- Cross-frame of a 13 kg drone's body, ahead of the battery bay. 100 a year.
- Datum: x from the centreline, z above the ground.
- Bonds inside two thin shells. Their outer faces lie at z 135 (x 0), 181 and 284 (x 98), 223 and 251 (x 267); sheet and glue take 1.1 mm.
- Between about x ±104 the upper shell is a hatch that lifts off, so nothing bonds to it there. The hatch frame, bonded under the shell's edge, reaches out to x ±112 and down to about z 272.
- Two longerons, 3 mm thick, cross at x ±98 and keep everything above z 215 there.
- Ends against side ribs at x ±267.
- A battery tray, top at z 192, butts on the rear face. Two packs lift out upwards and push forwards with 37 N on a pad 74 × 58 mm, centred at z 226.
- Leg sockets bond behind x 233 to 267; each brings up to 140 N upwards.
- Cables with 10 × 5 mm plugs pass at x ±113, z 230 to 245.

The frame is flat and meets its neighbours at right angles, so I laser-cut it from 3 mm plywood, which is light and bonds well. The outline follows both shells, less 1.1 mm.

Slots 3.2 mm wide, open upwards from z 215, make half laps with the longerons. The frame locates itself before any glue sets.

Between x ±116 the top stops at z 256, which clears the hatch and its frame and leaves the packs' way out open, yet backs the whole pad. Taken as a bare strip 75 mm deep between the longerons, the plate sees about 13 MPa from the packs' 37 N. The bonded tray lowers that.

Windows of 52 × 26 mm at x ±134 pass the cables with their plugs on. Smaller windows further out end at x 220, so 13 mm of solid plywood remains before each leg socket. There is also an 80 × 26 mm opening low in the middle.

The part in FreeCAD (millimetres):

```python
"""Front bulkhead."""

import math

import FreeCAD as App
import Part
from FreeCAD import Vector

UP, DOWN = 1, -1
GLUE = 0.1
PLY = 3
ROOT_X = 270
TIP_X = 1245
ROOT_LE, ROOT_TE, TIP_LE, TIP_TE = -261, 207, 317, 551
CHORD_Z, INCIDENCE, DIHEDRAL = 218, 3, 1
FOIL_TOP, FOIL_BOTTOM = (0.15, 0.17, 0.11, 0.09), (0.12, 0.08, 0.11, 0.14)  # shape weights of a reflexed 10% aerofoil
BODY_WALL = 1.0
BODY_ROWS = (
    (0, -560, 560, 0.5, 150, 193, 163, 82, 242, 244, 129, 67),
    (26, -548, 520, 0.5, 137, 182, 161, 91, 234, 232, 138, 67),
    (50, -531, 330, 0.5, 131, 153, 160, 109, 216, 199, 173, 95),
    (73, -496, 262, 0.5, 131, 123, 147, 111, 184, 152, 170, 106),
    (96, -407, 215, 0.6, 143, 97, 120, 99, 143, 100, 128, 89),
    (124, -360, 185, 0.8, 139, 78, 93, 85, 101, 55, 78, 65),
    (168, -323, 176, 1.0, 108, 71, 75, 75, 71, 36, 49, 49),
)
NOSE_Y = -558
DROOP = 40
DROOP_FROM = -270
FRONT_FRAME = -236
LONGERON_X = 98
LAP_Z = 215
BAY_TOP = 256


def wing_row(x):
    """The wing's section at x, in the form of BODY_ROWS."""
    out = (abs(x) - ROOT_X) / (TIP_X - ROOT_X)
    nose, tail = ROOT_LE + out * (TIP_LE - ROOT_LE), ROOT_TE + out * (TIP_TE - ROOT_TE)
    return (x, nose, tail, 1, *(w * (tail - nose) for w in FOIL_TOP + FOIL_BOTTOM))


NET = ((-BODY_ROWS[1][0], *BODY_ROWS[1][1:]), *BODY_ROWS, *(wing_row(ROOT_X + step) for step in (-50, 0, 50)))
SPANS = len(NET) - 3


def faired(s, column):
    """One column of the body's rows as a cubic B-spline, from the middle (s = 0) to the root (s = SPANS)."""
    k = min(int(s), SPANS - 1)
    t = s - k
    a, b, c, d = (row[column] for row in NET[k : k + 4])
    return (a * (1 - t) ** 3 + b * (3 * t**3 - 6 * t * t + 4) + c * (1 + 3 * t * (1 + t - t * t)) + d * t**3) / 6


def body_row(x):
    s = abs(x) / ROOT_X * SPANS
    for _ in range(5):
        here = faired(s, 0)
        s += (abs(x) - here) * 1e-4 / (faired(s + 1e-4, 0) - here)
    return (x, *(faired(s, column) for column in range(1, 12)))


def parting(x, y):
    """Height of the seam between back and belly: the wing's chord plane, drooped at the nose."""
    droop = DROOP * max((y - DROOP_FROM) / (NOSE_Y - DROOP_FROM), 0) ** 2
    rise = math.tan(math.radians(DIHEDRAL)) * (x * x + ROOT_X**2) / (2 * ROOT_X)
    return CHORD_Z - math.tan(math.radians(INCIDENCE)) * y + rise - droop


BODY = (body_row, parting)
IN_BODY = BODY_WALL + GLUE


def outside(form, side, x, t):
    """A point of the outer surface; t runs from 0 at the nose to pi / 2 at the tail."""
    row = form[0](x)
    fall = max(math.cos(t), 0)
    u = 1 - fall ** (1 / row[3])
    a, b, c, d = row[4:8] if side == UP else row[8:12]
    weight = a * (1 - u) ** 3 + 3 * u * (1 - u) * (b * (1 - u) + c * u) + d * u**3
    y = row[1] + u * (row[2] - row[1])
    return Vector(x, y, form[1](x, y) + side * weight * math.sqrt(u) * fall)


def normal(form, side, x, t):
    across = outside(form, side, x + 0.01, t) - outside(form, side, x - 0.01, t)
    along = outside(form, side, x, min(t + 1e-4, math.pi / 2)) - outside(form, side, x, max(t - 1e-4, 0))
    return across.cross(along).normalize() * side


def under(form, side, x, t, depth):
    """The point that lies depth inside the surface."""
    return outside(form, side, x, t) - normal(form, side, x, t) * depth


def chord_angle(form, x, y):
    _, nose, tail, sharp = form[0](x)[:4]
    return math.acos(min(max((tail - y) / (tail - nose), 0), 1) ** sharp)


def height(form, side, x, y, depth=0):
    """z of the surface that lies depth inside the skin, over the place x, y."""
    a, b = x, y
    for _ in range(4 if depth else 1):
        p = under(form, side, a, chord_angle(form, a, b), depth)
        a, b = a + x - p.x, b + y - p.y
    return p.z


def curve(points):
    spline = Part.BSplineCurve()
    spline.interpolate(Points=points, Parameters=[float(k) for k in range(len(points))])
    return spline.toShape()


def loop(first, second):
    """Two curves, joined by straight ends."""
    return Part.Wire([
        curve(first),
        Part.LineSegment(first[-1], second[-1]).toShape(),
        curve(second[::-1]),
        Part.LineSegment(second[0], first[0]).toShape(),
    ])


def steps(a, b, count):
    return [a + (b - a) * k / count for k in range(count + 1)]


def frame_outline(y, half, thickness=PLY):
    """A bulkhead's outline, drawn in the XZ plane."""
    faces, xs = (y - thickness / 2, y + thickness / 2), steps(-half, half, 48)
    upper = [Vector(x, 0, min(height(BODY, UP, x, at, IN_BODY) for at in faces)) for x in xs]
    lower = [Vector(x, 0, max(height(BODY, DOWN, x, at, IN_BODY) for at in faces)) for x in xs]
    return Part.Face(loop(lower, upper))


def opening(x, z, w, h, radius=0):
    """A cutter through the ply, centred on x, z."""
    box = Part.makeBox(w, 2 * PLY, h, Vector(x - w / 2, -PLY, z - h / 2))
    if radius:
        box = box.makeFillet(radius, [e for e in box.Edges if e.BoundBox.YLength > PLY])
    return box


y = FRONT_FRAME
sill = BAY_TOP
windows = ((0, 168, 80, 26), (134, 236, 52, 26), (195, 237, 50, 16))

outline = frame_outline(y, ROOT_X - PLY)
frame = outline.extrude(Vector(0, PLY / 2, 0)).fuse(outline.extrude(Vector(0, -PLY / 2, 0))).removeSplitter()

openings = [opening(0, sill + 50, 2 * LONGERON_X + 36, 100, 3)]
for x in (LONGERON_X, -LONGERON_X):
    openings.append(opening(x, LAP_Z + 30, PLY + 0.2, 60))
for x, z, w, h in windows:
    for centre in {x, -x}:
        openings.append(opening(centre, z, w, h, 4))

result = frame.cut(openings)
Part.show(result)
```
